- Carries the rotor of a small outrunner motor in two ball bearings.
- Datum: the underside of the motor's base, on the axis, z up.
- Bearings: 3 mm bore, inner rings 4.6 mm outside, at z 0.2 to 3.2 and z 7.9 to 10.9.
- Rotor cap, aluminium: a 4 mm H7 bore from z 11.2, reamed to z 15.5, with a flat floor at z 16. The last 0.5 mm is only drilled, at 3.9 mm.
- Below the base there is a 7 mm hole, 3 mm deep. The shaft must stay inside it.
- The rotor must not lift off under 4.7 N, yet must come apart for new bearings. End float about 0.05 mm.
- Torque 0.06 N m, speed up to 25,500 rpm, knocks in crashes.
- 2,400 a year.

Small bearings at this speed need a hard, true journal, so the shaft is turned from 420 stainless steel, hardened and ground.

The journal is 3 mm. The head is 4.012 mm. The cap's H7 bore may be anything from 4 to 4.012 mm, so the press is 0.012 mm at most and can be nil. The retaining compound must therefore hold alone: over 3.8 mm of length it has 48 mm², which at a cautious 10 N/mm² carries 480 N, or 0.96 N m at the 2 mm radius, against 4.7 N and 0.06 N m. The head's end tapers over 0.7 mm, which guides it in and clears the narrower drilled part, so it goes home on the floor at z 16.

The head's shoulder at z 10.9 rests on the upper inner ring. It stands out 0.5 mm and stays inside the ring's 4.6 mm, so it can't rub on the shield.

Below the lower bearing a groove 2.3 mm across and 0.65 mm wide takes a removable clip, with room for a shim picked to give the float. Shoulder and groove are on one piece, so the cap's depth doesn't affect it. The foot ends at z -1.8, inside the plate's hole.

The model, in build123d:

```python
"""Shaft."""

from build123d import *

BEARING_W = 3
LOWER_BEARING_Z, UPPER_BEARING_Z = 0.2, 7.9
LEAD_IN = 0.3
SHAFT_D, SHAFT_FOOT, SHAFT_SHOULDER = 3, -1.8, UPPER_BEARING_Z + BEARING_W  # h5 in the bearings; shoulder and clip groove set the end float
CAP_BORE = 4
SHAFT_HEAD_D, SHAFT_TOP, SHAFT_LEAD = CAP_BORE + 0.012, 16, 0.7  # pressed home on the floor of the cap's bore, with retaining compound
SHIM_T = 0.3
GROOVE_D = 2.3
GROOVE_W = 0.65
SHIM_Z = LOWER_BEARING_Z - SHIM_T


def turned(*points):
    """A section (radius, height) in the XZ plane, to revolve about Z."""
    with BuildSketch(Plane.XZ) as section:
        Polygon(*points, align=None)
    return section.sketch


r, head, groove, low = SHAFT_D / 2, SHAFT_HEAD_D / 2, GROOVE_D / 2, SHIM_Z - GROOVE_W
with BuildPart() as shaft:
    revolve(turned((0, SHAFT_FOOT), (r - LEAD_IN, SHAFT_FOOT), (r, SHAFT_FOOT + LEAD_IN), (r, low), (groove, low), (groove, SHIM_Z), (r, SHIM_Z),
                   (r, SHAFT_SHOULDER), (head, SHAFT_SHOULDER), (head, SHAFT_TOP - SHAFT_LEAD), (head - LEAD_IN, SHAFT_TOP), (0, SHAFT_TOP)), Axis.Z)

result = shaft.part
```
